- Core of the friction disc in a holding brake; it passes the brake's torque to the shaft's hub.
- Hub: 48 mm square with 8 mm corner radii, grown by up to 0.03 mm when pressed on its shaft. The disc must slide along it freely, with less than 1° of rotary play.
- Friction lining: moulded on later as a ring from 104 to 128 mm diameter, 1.5 mm thick on each face, joined round the disc's rim.
- Torque: 44 N m rated; the springs can hold about 61 N m.
- When released, the disc has only 0.2 mm of free space in all, so it has to be flat.
- Dry, with lining dust. 20,000 a year.

A flat plate with a shaped hole is a blanking job, here in 3 mm S235. At 61 N m, half of each hub flat bears over 16 mm with a lever of about 10.7 mm. That is 1430 N on 48 mm², or 30 MPa on average, well inside mild steel.

A blanked edge is too rough and tapered to slide on, so the square is broached to 48.15 mm. About 0.12 mm of play remains on the grown hub, or roughly 0.4° of rotation.

The disc is 124 mm across, so the lining can wrap its rim. Eight 5 mm holes at radius 55 lie under the lining. The compound fills them and ties both faces together, so the torque doesn't rest on the bond alone. Phosphating gives that bond its key and adds only about 3 µm.

The model, in CadQuery:

```python
"""Brake disc."""

import math
import cadquery as cq


def polar(radius, angle):
    return radius * math.cos(math.radians(angle)), radius * math.sin(math.radians(angle))


DISC_OD = 124
DISC_T = 3
LINING_KEY, LINING_KEYS = 5, [polar(55, 45 * k) for k in range(8)]  # holes in the disc that the lining fills
HUB_SQUARE = 48
HUB_CORNER_R = 8
HUB_PLAY = 0.15

hub = (
    cq.Workplane("XY")
    .rect(HUB_SQUARE + HUB_PLAY, HUB_SQUARE + HUB_PLAY)
    .extrude(DISC_T)
    .edges("|Z")
    .fillet(HUB_CORNER_R)
)

disc = (
    cq.Workplane("XY")
    .circle(DISC_OD / 2)
    .pushPoints(LINING_KEYS)
    .circle(LINING_KEY / 2)
    .extrude(DISC_T)
    .cut(hub)
)

result = disc
```
